The motor's leads end in a socket on this cover. z = 0 is the back of the rear shield, positive away from it.

The shield has a locating rim, 87 mm inside and 2 mm high. Within it lies a 1 mm gasket, 80.6 to 86.8 mm, to be squeezed to 0.8 mm. Four M4 x 12 screws with 7 mm sealing washers enter the shield by 7 mm on a 69 mm circle, at 45°.

The M23 socket points backwards on the axis. It has a 28 mm square flange with a 22 x 1.5 mm O-ring in its face, a 19.8 mm pilot, and four M3 x 8 screws through 3 mm of flange on a 32 mm circle. Its shell must earth the cover. Leads loop inside a 55 mm diameter up to z = 12, then need about 20 mm to rise to the contacts.

The socket's seat may lie at z = 55 at most. Oil mist must stay out at 110 °C. Build rate: 10,000 a year.

The shape is a deep cup with bosses, and it must conduct, so I die cast it in A380 with 2 mm walls. It is 86 mm across and 34 mm deep, with a 1 mm pad for the socket on top. That gives the leads their loops and their rise.

Four feet stand on the shield and hold the cover's edge 0.8 mm off it. They set the gasket's squeeze, however hard the screws are tightened.

The M4 screws sit in wells open to the back, on 4 mm floors. With the 1 mm washer, a 12 mm screw reaches 7 mm into the shield. The wells widen outwards by 1.7° a side for the die.

The socket's pad is faced and left bare, so the flange lies flat on it: the O-ring seals, and the metal around it makes earth contact. Inside bosses bring the metal there to 10 mm. The M3 holes are drilled 8 mm deep, so they stay blind and let no oil in. The sprue sits where the 20 mm socket hole is cut.

CAD program (CadQuery, mm):

```python
"""Rear cover."""

import math
import cadquery as cq

EDGE_BREAK = 0.4
DRAFT_OUT = 1
DRAFT_POCKET = 3
STOCK = 0.5  # on the machined faces of the castings
CAST_R = 1
FLOOR_R = 0.7
BOSS_D = 9
COVER_D, COVER_L, COVER_R = 86, 34, 2
COVER_WALL, COVER_DRAFT_IN = 2, 1.7
COVER_SCREWS, COVER_PCD, COVER_ANGLE = 4, 69, 45
SCREW_HOLE_D = 4.5
WELL_D, WELL_FLOOR = 8.6, 4
PAD_W, PAD_R, PAD_H, SOCKET_HOLE = 31, 4, 1, 20  # the socket's bare seat
PAD_BOSS_D, PAD_BOSS_H = 6, 7
SOCKET_SCREW_D = 3
PAD_CORE_D = 2.5
PAD_THREAD_L = 6.5
PAD_DRILL_L = 8
GASKET_GAP = 0.8
SOCKET_PCD = 32


def tan(degrees):
    return math.tan(math.radians(degrees))


def polar(radius, degrees):
    return radius * math.cos(math.radians(degrees)), radius * math.sin(math.radians(degrees))


def circle_of(pcd, count, first):
    return [polar(pcd / 2, first + k * 360 / count) for k in range(count)]


COVER_HOLES = circle_of(COVER_PCD, COVER_SCREWS, COVER_ANGLE)
SOCKET_HOLES = circle_of(SOCKET_PCD, 4, 45)


def level(z):
    return cq.Workplane("XY", origin=(0, 0, z))


def edges_at(part, z):
    return part.edges().filter(lambda e: abs(e.Center().z - z) < 0.01)


def cover_casting():
    """Its feet stand on the shield at z = 0 and so set the gasket's squeeze."""
    ceiling = COVER_L - COVER_WALL
    cover = (
        level(GASKET_GAP)
        .circle(COVER_D / 2)
        .extrude(COVER_L - GASKET_GAP, taper=DRAFT_OUT)
        .edges(">Z")
        .fillet(COVER_R)
    )

    room = (
        cq.Sketch()
        .circle(COVER_D / 2 - COVER_WALL)
        .parray(COVER_PCD / 2, COVER_ANGLE, 360, COVER_SCREWS)
        .circle(WELL_D / 2 + COVER_WALL, mode="s")
        .reset()
        .parray(COVER_PCD / 2 + COVER_D / 4, COVER_ANGLE, 360, COVER_SCREWS)
        .rect(COVER_D / 2, WELL_D + 2 * COVER_WALL, mode="s")
        .reset()
        .vertices()
        .filter(lambda v: math.hypot(v.X, v.Y) > COVER_D / 2 - COVER_WALL - 0.1 and abs(v.Y) > 1)
        .fillet(COVER_R + CAST_R / 2)
        .reset()
    )
    cover = cover.cut(
        level(GASKET_GAP).placeSketch(room).extrude(ceiling - GASKET_GAP, taper=COVER_DRAFT_IN)
    )

    pad_bosses = (
        level(ceiling - PAD_BOSS_H)
        .pushPoints(SOCKET_HOLES)
        .circle(PAD_BOSS_D / 2)
        .extrude(PAD_BOSS_H, taper=-DRAFT_POCKET)
    )
    cover = edges_at(cover.union(pad_bosses), ceiling).fillet(CAST_R)

    pad = cq.Sketch().rect(PAD_W, PAD_W).vertices().fillet(PAD_R).reset()
    cover = cover.union(
        level(COVER_L).placeSketch(pad).extrude(PAD_H + STOCK, taper=2 * DRAFT_POCKET)
    )

    feet = (
        level(0)
        .pushPoints(COVER_HOLES)
        .circle(BOSS_D / 2 - GASKET_GAP * tan(DRAFT_POCKET))
        .extrude(GASKET_GAP, taper=-DRAFT_POCKET)
    )
    wells = (
        level(WELL_FLOOR)
        .pushPoints(COVER_HOLES)
        .circle(WELL_D / 2)
        .extrude(COVER_L - WELL_FLOOR, taper=-COVER_DRAFT_IN)
    )
    cover = edges_at(cover.union(feet).cut(wells), WELL_FLOOR).fillet(FLOOR_R)

    screw_holes = (
        level(0)
        .pushPoints(COVER_HOLES)
        .circle(SCREW_HOLE_D / 2 + WELL_FLOOR * tan(DRAFT_POCKET))
        .extrude(WELL_FLOOR, taper=DRAFT_POCKET)
    )
    return cover.cut(screw_holes)


result = (
    cover_casting()
    .cut(level(COVER_L + PAD_H).rect(COVER_D, COVER_D).extrude(2 * STOCK))
    .faces(">Z")
    .workplane(origin=(0, 0, COVER_L + PAD_H))  # takes an M23 receptacle with a 28 mm flange
    .cskHole(SOCKET_HOLE, SOCKET_HOLE + 2 * EDGE_BREAK, 90)
    .pushPoints(SOCKET_HOLES)
    .hole(SOCKET_SCREW_D, PAD_THREAD_L)
    .pushPoints(SOCKET_HOLES)
    .hole(PAD_CORE_D, PAD_DRILL_L)
)
```
